A collaborative robot arm, with people beside it, inspects parts with a camera that looks square to its tool axis. This part carries camera and light on the tool face. z runs from that face into the robot and x along the view.

- Tool face: 63 mm across, four M6 threads 9.5 deep on a 50 circle at 45°, a 6 mm dowel hole at x = 0, y = 25, and a centring recess 31.5 H7 across and 6.2 deep in the middle.
- Optical axis at y = 0, z = −54.
- Camera: 29 mm square, x = −40 to 2, hung from a spacer block by two M3 screws at x = −26 and −10. The block is cut to suit.
- Lens: up to 28 mm across, reaching x = 44.
- Ring light: 115 mm across, 36 mm hole, back face at x = 45, four M3 threads on an 80 circle at 45°.
- Camera and light weigh 0.4 kg and swing at 360°/s.
- The view must return after removal.
- 3,000 a year.

The two mounting planes stand at right angles, which is what extruded angle already offers. I saw 100 mm lengths of 100 × 100 × 10 mm 6063-T6, then drill, mill and anodise them. A bent sheet would be lighter, but its angle would vary more and it would flex under the light.

One leg lies on the tool face. Its M6 heads are sunk 6 mm, which leaves 4 mm under them, so a 12 mm screw engages 8 mm of thread. A pressed 6 mm dowel brings one point back after removal, but alone it would leave the angle to the screws' play, about 0.4° each way, which shifts the view by 2 mm at 300 mm from the tool axis. So a turned 6061-T6 centring ring, 31.5 f7 outside, 27 mm inside and 6 mm long, is pressed into a pocket 3 mm deep on the tool side, and its other 3 mm enter the tool face's recess. The pocket is 31.43 ± 0.01 mm across after anodising, 0.01 to 0.055 mm less than the ring, and is bored in one setting with the dowel hole, so that ring and dowel both enter. Once pressed, the ring has at most 0.05 mm of play each way, 25 mm from the dowel. The angle thus returns within about 0.1°, and the view within about 0.6 mm at 300 mm. A job that needs it closer must have the view checked. The two camera screws are sunk 3.5 mm from the tool side, so their heads stay below the face.

The other leg ends at x = 45 and carries the light on four 3.4 mm holes. The lens passes through a 34 mm hole, 3 mm clear all round.

The bracket swings beside people, so the four free corners of the legs and the outer edge of the heel, where the legs meet, are rounded to 10 mm, and all other outside edges to 2 mm. Left square, the lower two corners would reach about 10 mm past the light, and the two at the heel about 16 mm, as sharp points. Rounded, they still reach about 6 and 15 mm past it, so the arm's speed beside people must be set with the bracket on.

The part in CadQuery (millimetres):

```python
"""Camera bracket."""

import cadquery as cq

M3_CLEAR = 3.4
DOWEL_PRESS = 0.02
TOOL_BOLT_R = 25
TOOL_DOWEL_D = 6
BRACKET_LEG, BRACKET_WIDTH, BRACKET_T, BRACKET_FRONT = 100, 100, 10, 45
LENS_DROP, LENS_HOLE = 54, 34
LIGHT_SCREW_R = 40
CAMERA_SCREWS = (-26, -10)
M6_SINK, M3_SINK = 6, 3.5
RING_POCKET_D, RING_POCKET = 31.43, 3  # the centring ring, 31.5 f7, is pressed in
CORNER_R, EDGE_R, ROOT_R = 10, 2, 1  # it swings beside people; the root is about as the extruding die leaves it

BRACKET_SECTION = [(BRACKET_FRONT - x, -z) for x, z in (
    (BRACKET_LEG, 0), (BRACKET_LEG, BRACKET_T), (BRACKET_T, BRACKET_T), (BRACKET_T, BRACKET_LEG), (0, BRACKET_LEG), (0, 0))]
TOP = cq.Workplane("XY")
UNDERSIDE = cq.Workplane("YX", origin=(0, 0, -BRACKET_T))
LIGHT_PLACE = cq.Workplane("YZ", origin=(BRACKET_FRONT, 0, -LENS_DROP))

bracket = (
    cq.Workplane("XZ")
    .polyline(BRACKET_SECTION)
    .close()
    .extrude(BRACKET_WIDTH / 2, both=True)
    .edges(cq.selectors.NearestToPointSelector((BRACKET_FRONT - BRACKET_T, 0, -BRACKET_T)))
    .fillet(ROOT_R)
    # the heel and the four corners of the legs
    .edges("(|Y and >X and >Z) or (|Z and <X) or (|X and <Z)")
    .fillet(CORNER_R)
    # all edges but the seams of the roundings above, which are as long as the bracket is thick or wide
    .edges()
    .filter(lambda edge: round(edge.Length()) not in (BRACKET_T, BRACKET_WIDTH))
    .fillet(EDGE_R)
)

bracket = (
    bracket.copyWorkplane(UNDERSIDE)
    .polarArray(TOOL_BOLT_R, 45, 360, 4)
    .cboreHole(2 * 3.3, 2 * 5.5, M6_SINK, BRACKET_T)
)

bracket = (
    bracket.copyWorkplane(TOP)
    .pushPoints([(0, TOOL_BOLT_R)])
    .hole(TOOL_DOWEL_D - DOWEL_PRESS, BRACKET_T)
    .pushPoints([(0, 0)])
    .hole(RING_POCKET_D, RING_POCKET)
    .pushPoints([(x, 0) for x in CAMERA_SCREWS])
    .cboreHole(M3_CLEAR, 2 * 3.25, M3_SINK, BRACKET_T)
)

bracket = (
    bracket.copyWorkplane(LIGHT_PLACE)
    .pushPoints([(0, 0)])
    .hole(LENS_HOLE, BRACKET_T)
    .polarArray(LIGHT_SCREW_R, 45, 360, 4)
    .hole(M3_CLEAR, BRACKET_T)
)

result = bracket
```
